A worm gearbox turns the table of our positioner through a pinion and a ring gear. Design the piece that joins gearbox to frame and carries the pinion's own bearing. One a machine, 20 a year.

Heights count from the gearbox's mounting face. The gearbox has a spigot 180 across and 5 high, and eight M12 threads on a 215 circle. The frame's seat lies from 20 to 50, with a bore of 140; five M12 screws come down through it into the gearbox. The sealed bearing, 60 × 110 × 34, starts at 31 and enters from the gearbox's side. The pinion's hub, 80 across, reaches down to 67, and its teeth, 156 across, start at 71.

The bearing takes 33 kN sideways at the rated load and about 50 at the drive's limit. At assembly, the fitter must be able to shift the pinion's axis by 0.4 toward or away from the ring gear. Grease and dust are about.

Backlash is the point here, so the housing itself is the adjuster. Its spigot, 139.9 across, stands 0.4 off the bearing's axis. Turning the housing in the seat moves the pinion toward the ring gear or away. Sixteen holes on the 215 circle give steps of 22.5°. They are 13.5 across, to pass the M12 screws.

I turn it from an S355 ring. The gearbox recess, bearing seat and groove are cut in one chucking, so they share an axis; the eccentric spigot and the holes are milled.

The flange is 250 across and 20 thick, and fills the space between gearbox and seat. The bearing slides in from below against a lip 4 thick, and a circlip in a 114 groove holds it. The lip's hole of 100 clears the pinion's hub. The housing ends at 69, which is 2 short of the teeth. The wall round the bearing is at least 14.5 thick.

The gearbox recess is 5.5 deep, 0.5 more than the height of the gearbox's spigot. In a recess of just 5, a spigot that is slightly high would hold the flange off the mounting face.

CAD program (CadQuery, mm):

```python
"""Pinion housing. Its flange lies between gearbox and seat; the spigot is off centre."""

import cadquery as cq

LEAD = 1  # lead-in chamfer
CLEAR = {3: 3.2, 4: 4.5, 5: 5.5, 6: 6.6, 8: 9, 10: 11, 12: 13.5, 16: 17.5, 20: 22, 24: 25}  # ISO 273
HEAD_TOP = 75
SEAT_PLAY = 0.03
DRIVE_T = 30
DRIVE_BORE = 140
DRIVE_PLAY = 0.1
HOUSING_D, HOUSING_T, HOUSING_LIP, HOUSING_HOLES = 250, 20, (100, 4), 16
ECCENTRIC = 0.4  # the housing is turned in its seat, hole by hole, until the mesh has 0.2 of play at the ring's high spot
DRIVE_PCD = 215
DRIVE_M = 12
DRIVE_SPIGOT = 180
DRIVE_STEP = 5
STEP_PLAY = 0.5  # over the gearbox's spigot, so that the flange seats on the mounting face
DRIVE_Z = HEAD_TOP - DRIVE_T - HOUSING_T
BEARING, BEARING_Z = (60, 110, 34), 56  # BS2-2212, 166 kN static; the pinion, 50 above its middle, puts 33 kN on it and 9 on the gearbox
CIRCLIP = (114, 96, 4)
CIRCLIP_PLAY = 0.15

foot = BEARING_Z - DRIVE_Z
height = foot + BEARING[2] + HOUSING_LIP[1]

housing = (
    cq.Workplane("XY")
    .center(0, ECCENTRIC)
    .circle((DRIVE_BORE - DRIVE_PLAY) / 2)
    .extrude(height)
    .faces(">Z")
    .edges()
    .chamfer(LEAD)
)
housing = (
    housing.union(cq.Workplane("XY").circle(HOUSING_D / 2).extrude(HOUSING_T))
    .cut(cq.Workplane("XY").circle(HOUSING_LIP[0] / 2).extrude(height))
    .cut(cq.Workplane("XY").circle(BEARING[1] / 2).extrude(foot + BEARING[2]))
    .cut(cq.Workplane("XY").circle((DRIVE_SPIGOT + SEAT_PLAY) / 2).extrude(DRIVE_STEP + STEP_PLAY))
)

# both rims of the flange's underside, then the mouth of the bearing's bore
housing = housing.faces("<Z").edges().chamfer(LEAD)
housing = (
    housing.faces("|Z")
    .faces(">Z[1]")
    .edges(cq.selectors.RadiusNthSelector(0))
    .chamfer(LEAD)
)

circlip_groove = (
    cq.Workplane("XY", origin=(0, 0, foot))
    .circle(CIRCLIP[0] / 2)
    .extrude(-(CIRCLIP[2] + CIRCLIP_PLAY))
)
screw_holes = (
    cq.Workplane("XY")
    .polarArray(DRIVE_PCD / 2, 0, 360, HOUSING_HOLES)
    .circle(CLEAR[DRIVE_M] / 2)
    .extrude(HOUSING_T)
)

result = housing.cut(circlip_groove).cut(screw_holes)
```
